Each end of a cryptex needs an ornate cup that the hand grips, with a mark for reading the word; that makes 100,000 a year. Heights start at the cup's inside floor, where a 35 mm tube seats, or a 30.7 mm one at the other end. The tube has two tapered pegs, 5 and 4 mm thick and 4 mm long, 12.5 mm either side of the axis, and the mark belongs on the 5 mm peg's side. The pegs must pass through and still enter a 54 mm end disc by 2 mm or more. An M4 screw on the axis clamps tube, cup and disc together. At 10.9 mm the cup's mouth meets a flat flange 48.5 mm across, and takes the push when the lock is shut. Inside, it must clear a 43 mm sleeve and two screw heads that reach radius 22.7 mm, square to the mark. The hand may pull with 150 N.

Ornament that faces outward all round can't leave a die along the axis. The cup is therefore die cast in zinc with four side slides, each forming a quarter of the ornament, with its walls drawn along that slide's own pull. Nine scrolls stand at 36 degree steps, and an arrow between two bars takes the tenth place, over the larger peg. The relief is 0.35 mm high.

The wall is 1.8 mm thick just behind the mouth's rim and 2 mm near the floor, before the ground is sunk. The mouth is 47.6 mm wide, to clear the screw heads, so the flange would overlap it by less than half a millimetre. Twelve ribs reach in to radius 21.9 mm and give it a proper seat; they are spaced to miss the heads.

The floor is 1.5 mm thick, which leaves 2.5 mm of each peg for the disc. Holes of 5.2 and 4.2 mm let the cup go on only one way. A rounded rim, 53.4 mm across, gives the fingers an edge to pull on.

CAD program (CadQuery, mm):

```python
"""Cap band, drawn mouth down: z = 0 is the mouth, and the inside floor, where the brief's heights start, is at z = 10.9."""

from math import cos, radians, sin, tan
import cadquery as cq


def lean(depth, angle):
    return depth * tan(radians(angle))


DRAFT_IN = 1.8
BAND_R, BAND_H, BAND_BORE_R, FLOOR = 25.5, 12.4, 23.8, 1.5
RIM_R, RIM_T, RIM_EDGE, BEAD_W = 26.7, 2.1, 0.7, 1
RIBS, RIB_R, RIB_W = 12, 21.9, 1  # the flange bears on them
SCROLLS, SCROLL_Z, RELIEF, STROKE = 10, 7.3, 0.35, 0.6  # the scrolls' strokes are flat on top
BOW = 64  # degrees in each arc of a scroll
COIL_R, COIL_PITCH, COIL_FROM, COIL_BOWS = 0.55, 1.8, 150, 8
HOOK_AT, HOOK_R, HOOK_FROM, HOOK_BOWS = (7, 1.7), 1.4, -62, 4
DOT_R, DOT_ANGLE = 0.35, 10.3
FRAME_W, ARROW_R = 11, 3.6  # the arrow between its two bars
SLIDES = 4
DISC_R = 27
PEGS = (5, 4)
PEG_AT = 12.5
PEG_PLAY = 0.2
CAP_HOLE = 4.5


def profile(*corners):
    """A half section to revolve about z, from corners (r, z) or (r, z, fillet); a negative fillet is a chamfer."""
    points = [c[:2] for c in corners]
    section = cq.Sketch().polygon(points + points[:1])
    for r, z, size in [c for c in corners if len(c) == 3]:
        section.reset().vertices(cq.selectors.NearestToPointSelector((r, z, 0)))
        if size > 0:
            section.fillet(size)
        else:
            section.chamfer(-size)
    return section.reset()


def pegs(z, height, extra=0):
    """The two tapered pegs of a tube, from the level z up; extra widens them into holes."""
    pair = cq.Workplane(origin=(0, 0, z))
    for d, x in zip(PEGS, (PEG_AT, -PEG_AT)):
        pair = pair.moveTo(x, 0).circle((d + extra) / 2).extrude(height, taper=DRAFT_IN)
    return pair


def screw_hole(z, height):
    """The cored hole for a cap screw, which widens from its top down to the level z."""
    return (
        cq.Workplane(origin=(0, 0, z))
        .circle(CAP_HOLE / 2 + lean(height, DRAFT_IN))
        .extrude(height, taper=DRAFT_IN)
    )


def scroll_arm(view, offset, way):
    """One arm of a scroll, a coil, a straight stem and a hook, as a slide sees it from offset degrees to the side."""
    def seen(centre, r, angle):
        u, v = way * (centre[0] + r * cos(radians(angle))), way * (centre[1] + r * sin(radians(angle)))
        return BAND_R * sin(radians(offset) + u / BAND_R), SCROLL_Z + v

    def coil(k, side):
        return seen((0, 0), COIL_R + COIL_PITCH * k * BOW / 360 + side * STROKE / 2, COIL_FROM + k * BOW)

    def hook(k, side):
        return seen(HOOK_AT, HOOK_R + side * STROKE / 2, HOOK_FROM + k * BOW)

    # out along one side of the stroke
    arm = view.moveTo(*coil(0, 1))
    for k in range(COIL_BOWS):
        arm = arm.threePointArc(coil(k + 0.5, 1), coil(k + 1, 1))
    arm = arm.lineTo(*hook(0, 1))
    for k in range(HOOK_BOWS):
        arm = arm.threePointArc(hook(k + 0.5, 1), hook(k + 1, 1))
    arm = arm.threePointArc(hook(HOOK_BOWS + 0.17, 0), hook(HOOK_BOWS, -1))

    # and back along the other
    for k in reversed(range(HOOK_BOWS)):
        arm = arm.threePointArc(hook(k + 0.5, -1), hook(k, -1))
    arm = arm.lineTo(*coil(COIL_BOWS, -1))
    for k in reversed(range(COIL_BOWS)):
        arm = arm.threePointArc(coil(k + 0.5, -1), coil(k, -1))
    return arm.threePointArc(coil(-0.4, 0), coil(0, 1)).close().extrude(DISC_R)


def ground(slide):
    """The sunken ground round the ornament in one slide's quarter; its walls run along that slide's pull."""
    span, low, high = 360 / SLIDES, RIM_T + BEAD_W, BAND_H - BEAD_W
    offsets = [(360 * k / SCROLLS - slide + 180) % 360 - 180 for k in range(1, SCROLLS)]
    halves = [(o, way) for o in offsets for way in (1, -1) if abs(o + way * DOT_ANGLE) < span / 2 + 5]
    quarter = (
        cq.Workplane()
        .box(2 * RIM_R, 2 * RIM_R, BAND_H, centered=False)
        .rotate((0, 0, 0), (0, 0, 1), slide - span / 2)
    )
    sunk = (
        cq.Workplane(origin=(0, 0, low))
        .circle(RIM_R)
        .circle(BAND_R - RELIEF)
        .extrude(high - low)
        .intersect(quarter)
    )

    view = cq.Workplane("YZ").transformed(rotate=(0, slide, 0))
    for o, way in halves:
        sunk = sunk.cut(scroll_arm(view, o, way))
    dots = [(BAND_R * sin(radians(o + way * DOT_ANGLE)), SCROLL_Z) for o, way in halves]
    sunk = sunk.cut(view.pushPoints(dots).circle(DOT_R).extrude(DISC_R))
    if slide == 0:  # the arrow takes the place of one scroll
        bars = (
            view.pushPoints([(-FRAME_W / 2, SCROLL_Z), (FRAME_W / 2, SCROLL_Z)])
            .rect(BEAD_W, BAND_H)
            .extrude(DISC_R)
        )
        arrow = (
            view.transformed(rotate=(0, 0, -90), offset=(0, SCROLL_Z + ARROW_R / 4, 0))
            .polygon(3, 2 * ARROW_R)
            .polygon(3, 2 * (ARROW_R - 2.5 * STROKE))
            .extrude(DISC_R)
        )
        sunk = sunk.cut(bars).cut(arrow)
    return sunk


depth = BAND_H - FLOOR
section = profile((BAND_BORE_R, 0), (RIM_R, 0, RIM_EDGE), (RIM_R, RIM_T, RIM_EDGE), (BAND_R, RIM_T, -0.25), (BAND_R, BAND_H, RIM_EDGE),
                  (0, BAND_H), (0, depth), (BAND_BORE_R - lean(depth, DRAFT_IN), depth, -0.6))
band = cq.Workplane("XZ").placeSketch(section).revolve(360, (0, 0, 0), (0, 1, 0))

rib_l, rib_h = BAND_BORE_R + 0.5 - RIB_R, depth + FLOOR / 2
spread = 2 * lean(rib_h, DRAFT_IN)
rib = (
    cq.Workplane(origin=(rib_l / 2, 0, 0))
    .rect(rib_l, RIB_W)
    .workplane(offset=rib_h)
    .rect(rib_l + spread, RIB_W + spread)
    .loft(ruled=True)
    .val()
)
ribs = cq.Workplane().polarArray(RIB_R, 180 / RIBS, 360, RIBS).eachpoint(lambda loc: rib.moved(loc))
band = band.union(ribs)

band = band.cut(pegs(depth, FLOOR, PEG_PLAY)).cut(screw_hole(depth, FLOOR))
for k in range(SLIDES):
    band = band.cut(ground(360 * k / SLIDES))

result = band
```
